A cabinet door is shut by a sliding bar with four tabs. Each tab needs a fixed catch on the door post; this is that catch.

Datum: the post's flat side, and the lower edge and door-side face of the tab when locked. The tab is 3 mm thick and 12 mm high, and reaches from 3.5 to 20 mm off the post. It comes down 15.6 mm to lock. At the start the door may still stand 3 mm too far out, and the catch must draw it in.

The door's inner face lies 16.5 mm from the tab's face, and a guide on the door starts 12.5 mm off the post. The door's foam seal pushes out with 790 N. The hinges take half, so each catch holds about 100 N. The post is painted 1.5 mm steel. 800 a year.

The catch has two tasks: to draw the tab in, and then to hold it without pushing it back up. So it has a ramp and a flat land.

The ramp is 9.5 mm long and draws 3.3 mm, a slope of 19 degrees, which covers the 3 mm by which the door may stand out. Below it the land is parallel to the tab's travel. The locked tab overlaps the land by almost 3 mm, so the seal's 100 N cannot drive it upward.

The top lies 12.5 mm above the locked tab's lower edge. Raised by 15.6 mm, the tab clears it by 3 mm.

It is laser cut from 10 mm S235. That thickness gives the tab 6.5 mm of bearing and stays 2.5 mm clear of the guide. The block is 21 mm high and 9 mm deep, and is welded to the post. Its corners are rounded by 1 mm, and it is painted with the post. The tab will scrape the paint off the ramp, so that needs grease.

The model, in FreeCAD:

```python
"""Keeper. x points up from the block's middle, which lies 2 mm above the locked tab's lower edge; y = 0 is the land that holds the tab, and y points away from the door; z = 0 is the post's flat side. It is welded along its back and lower end, clear of the tab's way."""

import FreeCAD as App
import Part
from FreeCAD import Vector

KEEPER, KEEPER_RAMP = (21, 9, 10), (9.5, 3.3)  # high, deep, thick; the ramp's length and draw

(high, deep, thick), (ramp, draw) = KEEPER, KEEPER_RAMP
points = [(-high / 2, 0), (high / 2 - ramp, 0), (high / 2, -draw), (high / 2, -deep), (-high / 2, -deep)]
outline = Part.makePolygon([Vector(x, y, 0) for x, y in [*points, points[0]]])
piece = Part.Face(outline).extrude(Vector(0, 0, thick))
upright = [e for e in piece.Edges if abs(e.CenterOfMass.z - thick / 2) < 1e-6]
piece = piece.makeFillet(1, upright)

result = piece
Part.show(result)
```
